- Two of these stand face to face on a robot's forearm and carry a split block, through which a 22 mm conduit slides.
- Datum: centre of a flat pad on the forearm, x along the arm, z up.
- Pad: 36 mm along x. It has M5 threads at x ±8, y ±13; each piece uses the pair on its own side.
- Block: 84 mm along x and 52 mm thick in y. Its M5 through-bolts are at x ±20, z 114.
- The conduit's centre runs at z 132.
- Load: the conduit's weight and its drag as it slides up to 100 mm. The mast swings with the arm, so keep it light.
- Screws on the pad are driven from above.
- 600 a year.

An L of 4 mm 5052 sheet does the job: laser cut, bent once, with no welding. One shape serves both sides when turned half round.

The upright's inner face stands 26 mm from the middle, so two pieces just take the 52 mm block between them. The foot turns inward and ends 3 mm short of the middle, which leaves a 6 mm gap between the pair. It is 32 mm long to sit on the 36 mm pad. Above 20 mm the upright flares, and from 90 mm up to its top at 156 mm it is 80 mm wide to back the block.

Foot holes lie 6 mm from the start of the bend, so they are drilled in a jig afterwards, when bending can no longer shift them. The screw heads clear the bend by almost 5 mm. Two 54 × 16 mm slots pierce the upright above and below the bolt holes.

The model, in OpenSCAD:

```openscad
// Mast cheek.

$fn = 96;

CLEAR_5 = 5.5;
MAST_W = 60;
MAST_T = 4;
MAST_H = 156;
MAST_FOOT = 32;
MAST_TOP = 80;
CONDUIT_Z = 132;
MAST_SCREW_AT = [for (x = [-8, 8]) [x, -13]];
HOLDER_SCREW_AT = [for (x = [-20, 20]) [x, CONDUIT_Z - 18]];

foot = MAST_FOOT / 2;
top = MAST_TOP / 2;
eps = 0.01;

function arc(centre, r, from, to, n = $fn / 4) =
    [for (i = [0:n]) let (a = from + (to - from) * i / n) centre + r * [cos(a), sin(a)]];

// a sketch here has x and z for its coordinates
module side_view() {
    rotate([90, 0, 0]) children();
}

// and here y and z
module end_view() {
    rotate([90, 0, 90]) children();
}

// The section of a bent strip
module folded(thickness, radius) {
    outer = radius + thickness;
    bend = [-MAST_W / 2 + outer, outer];
    polygon(concat(
        [[-MAST_W / 2, MAST_H + 1]],
        arc(bend, outer, 180, 270),
        [[-3, 0], [-3, thickness]],
        arc(bend, radius, 270, 180),
        [[-MAST_W / 2 + thickness, MAST_H + 1]]
    ));
}

module outline(radius) {
    polygon(concat(
        [[-foot, -1], [foot, -1], [foot, 20], [top, 90]],
        arc([top - radius, MAST_H - radius], radius, 0, 90),
        arc([-top + radius, MAST_H - radius], radius, 90, 180),
        [[-top, 90], [-foot, 20]]
    ));
}

module rectangle_rounded(w, h, r) {
    offset(r = r) square([w - 2 * r, h - 2 * r], center = true);
}

difference() {
    intersection() {
        end_view()
            linear_extrude(2 * top + 2, center = true)
                folded(MAST_T, MAST_T);
        side_view()
            linear_extrude(2 * MAST_W, center = true)
                outline(4);
    }

    // windows and holder screws
    translate([0, -MAST_W / 2 + MAST_T + eps, 0])
        side_view()
            linear_extrude(MAST_T + 2 * eps) {
                for (z = [CONDUIT_Z + 4, CONDUIT_Z - 32])
                    translate([0, z]) rectangle_rounded(54, 16, 3);
                for (p = HOLDER_SCREW_AT)
                    translate(p) circle(d = CLEAR_5);
            }

    // drilled after bending
    for (p = MAST_SCREW_AT)
        translate([p.x, p.y, -eps])
            cylinder(d = CLEAR_5, h = MAST_T + 2 * eps);
}
```
